Air enters a blower wheel through this ring, which must lead it smoothly into the wheel's 132 mm eye. Heights count from the top of the housing's roof, which has a 164 mm hole and four M4 nuts on a 184 mm circle: the wheel's top edge runs at −11.5 mm and needs at least 2 mm of clearance, and a deck lies at +5 mm. A foam seal, 174 mm outside and 154 mm inside, goes between ring and deck and should be squeezed to 3.5 mm. We make 500 a year and can't pay for press tools.

The shape is round and 500 a year won't pay for a press tool, so the ring is spun from a 1.5 mm DC01 blank over a simple former. The bottom is then cut out, the holes are drilled in a jig and the ring is powder coated.

The 1.5 mm flange leaves exactly 3.5 mm for the seal under the deck. It is 200 mm across, with four 4.5 mm holes on the 184 mm circle, outside the seal.

The mouth turns down with a 6 mm inside radius, four thicknesses, into a 132 mm throat that matches the wheel's eye. The lip ends 9.35 mm below the roof's top, so it clears the wheel by 2.1 mm. A longer lip would use up the clearance, and a shorter one would let more air slip back over the wheel.

CAD program (FreeCAD, mm):

```python
"""Inlet ring."""

import math

import FreeCAD as App
import Part
from FreeCAD import Vector

PLATE = 1.5
M4_CLEAR = 4.5
RING_PCD = 184
RING_D, RING_THROAT, RING_R, RING_CORNER = 200, 132, 6, 3

flange = (RING_D - RING_THROAT) / 2 - RING_R - PLATE
throat = RING_THROAT / 2
bend = RING_D / 2 - flange
lip = math.sqrt((RING_CORNER + PLATE) ** 2 - RING_CORNER**2)


def arc_point(x, radius, angle):
    """Point in the XZ plane on an arc centred at x, RING_R below the flange."""
    return Vector(x + radius * math.cos(angle), 0, -RING_R + radius * math.sin(angle))


outer_bottom = Vector(RING_D / 2, 0, 0)
bend_bottom = Vector(bend, 0, 0)
neck = Vector(throat + PLATE, 0, -RING_R)
lip_end = Vector(throat, 0, -RING_R - lip)
throat_top = Vector(throat, 0, -RING_R)
bend_top = Vector(bend, 0, PLATE)
outer_top = Vector(RING_D / 2, 0, PLATE)

bend_mid = math.radians(135)
lip_mid = -math.atan2(lip, RING_CORNER) / 2

profile = [
    Part.LineSegment(outer_bottom, bend_bottom),
    Part.Arc(bend_bottom, arc_point(bend, RING_R, bend_mid), neck),
    Part.Arc(neck, arc_point(throat - RING_CORNER, RING_CORNER + PLATE, lip_mid), lip_end),
    Part.LineSegment(lip_end, throat_top),  # the spun bottom is cut out flush with the throat
    Part.Arc(throat_top, arc_point(bend, RING_R + PLATE, bend_mid), bend_top),
    Part.LineSegment(bend_top, outer_top),
    Part.LineSegment(outer_top, outer_bottom),
]
face = Part.Face(Part.Wire([curve.toShape() for curve in profile]))
ring = face.revolve(Vector(0, 0, 0), Vector(0, 0, 1), 360)

for angle in (45, 135, 225, 315):
    a = math.radians(angle)
    position = Vector(RING_PCD / 2 * math.cos(a), RING_PCD / 2 * math.sin(a), -PLATE)
    ring = ring.cut(Part.makeCylinder(M4_CLEAR / 2, 3 * PLATE, position))

result = ring
Part.show(result)
```
